A sheet-steel cable tray is made in two lengths that meet end to end at mid-span. An energy chain rolls in the front length and is screwed down there, 260 mm short of the joint; from its end the cables and a vacuum hose lie across the joint.

- Keep the two floors flush, so that the cables and the hose don't chafe on a step.
- Each tray is 120 mm wide outside, with a floor 1.9 mm thick.
- Each floor has two holes for M6, 30 mm either side of the middle and 65 mm from the joint.
- The screws are M6 x 8 mm with low heads, put in from above, with no nuts to hold below.
- The trays' side walls are welded to each other and carry the bending.
- Damp, dusty air. 30 a year.

Bending is already taken by the side walls, so this piece only has to hold two thin floors to one plane. A flat plate under the joint does that.

It is 110 mm wide, which keeps it 5 mm inside the tray's edges, and 180 mm long. Each floor then lies on 90 mm of plate, with 25 mm beyond the screws.

The four holes are tapped M6, so one fitter can drive the screws from above with no nut to hold below. Thickness follows from the screw: 8 mm less the floor's 1.9 mm leaves 6.1 mm, so in 6.35 mm plate the thread is used in full and no screw end stands out below.

The blank is laser cut from S235 with 5 mm corners and tapped in a jig. Zinc plating suits the damp air and leaves the threads clean, where paint would clog them.

CAD program (OpenSCAD, mm):

```openscad
// Tray splice.

$fn = 96;
eps = 0.01;

function pair(half, middle = 0) = [middle + half, middle - half];

T6 = 6.35;
TRAY_HOLE_END = 65;
TRAY_HOLE_XS = pair(30);
SPLICE_SIZE = [110, 180];

thickness = T6;
corner = 5;

// Holes through a plate that lies on z = 0.
module through(d, xs, ys, thickness) {
    for (x = xs, y = ys)
        translate([x, y, -eps])
            cylinder(d = d, h = thickness + 2 * eps);
}

module plate(size, thickness, corner) {
    linear_extrude(thickness)
        offset(r = corner)
            offset(delta = -corner)
                square(size, center = true);
}

difference() {
    plate(SPLICE_SIZE, thickness, corner);
    through(6, TRAY_HOLE_XS, pair(TRAY_HOLE_END), thickness);
}
```
